Design the shaft that turns a toy quadcopter's propeller. Heights in mm from the lower face of the lower bearing:

1. Bearings: oil-soaked bronze bushes of 1.5 bore, at 0 to 2 and 20.9 to 22.9.
2. Driven wheel, acetal, below the lower bearing: hub from 0 down to -3.9, bore 1.54. It is pressed on from above, before the shaft goes into the bearings.
3. Propeller, PP: bore 1.51, closed at 34.4. Over its top 2.3 mm the bore has a flat, 0.47 from the axis, and a ramp 0.5 mm long leads into it from below.
4. A 1.4 mm screw through the propeller crosses at height 29.9, its axis 1.04 off the shaft's axis on the side opposite the flat. It must hold the propeller against lift.
5. Collar, acetal, bore 1.42: pressed on the shaft at 23.2 to 25.8, once the shaft is in the bearings. It keeps shaft and wheel from dropping, with 0.3 of end float.

Torque peaks at 5.4 mN m, lift is 0.44 N, speed 7,000 rpm. Propellers are changed at home with a screwdriver. 400,000 a year.

Torsion is no problem: 5.4 N mm on a 1.47 mm shaft gives about 9 MPa, and about twice that at the notch for the cross screw. Wear in the bushes and the yearly number decide. So the shaft is headed from 420 stainless wire, which wastes little metal, then hardened and ground to 1.47 mm for 0.03 mm of play in the bushes.

The bottom 3.5 mm keeps the wire's 1.6 mm and is knurled to bite into the wheel. It ends 0.4 mm below the bearing, so the knurl never touches bronze. A head of 2.4 x 0.6 mm under the wheel stops the hub from being pulled off by the lift.

At the top a flat 0.3 mm deep and 3 mm long drives the propeller. On the opposite side a notch 0.4 mm deep and 1.8 mm long lets the cross screw pass and hold the propeller down. The flat fits one way only, so it also turns the notch to face the screw. A 0.2 mm chamfer leads the end into the bore.

The part in OpenSCAD (millimetres):

```openscad
// Rotor shaft. Its origin is at height -3.9 over the lower bearing's lower face; GEAR_HUB_Z, SHAFT_TOP and COTTER_Z count from height 15.4.

$fn = 96;

BUSH_BORE = 1.5;
GEAR_HUB_Z = -19.3;
SHAFT_D = BUSH_BORE - 0.03;  // hardened and ground; it runs in the bushes
SHAFT_TOP = 19;
SHAFT_HEAD = [2.4, 0.6];
SHAFT_CHAMFER = 0.2;
SEAT_D = 1.6;  // the wire's own size, knurled for the main gear
SEAT_L = 3.5;
NOTCH = 0.4;  // for the propeller's screw
NOTCH_L = 1.8;
FLAT = 0.3;  // the D end drives the propeller, and brings the notch under its screw
FLAT_L = 3;
COTTER_Z = 14.5;

module rotor_shaft() {  // origin on top of the head
    length = SHAFT_TOP - GEAR_HUB_Z;
    difference() {
        rotate_extrude()
            polygon([
                [0, -SHAFT_HEAD[1]],
                [SHAFT_HEAD[0] / 2, -SHAFT_HEAD[1]],
                [SHAFT_HEAD[0] / 2, 0],
                [SEAT_D / 2, 0],
                [SEAT_D / 2, SEAT_L],
                [SHAFT_D / 2, SEAT_L],
                [SHAFT_D / 2, length - SHAFT_CHAMFER],
                [SHAFT_D / 2 - SHAFT_CHAMFER, length],
                [0, length]
            ]);
        translate([0, SHAFT_D - NOTCH, COTTER_Z - GEAR_HUB_Z])
            cube([SHAFT_D, SHAFT_D, NOTCH_L], center = true);
        translate([0, FLAT - SHAFT_D, length])
            cube([SHAFT_D, SHAFT_D, 2 * FLAT_L], center = true);
    }
}

rotor_shaft();
```
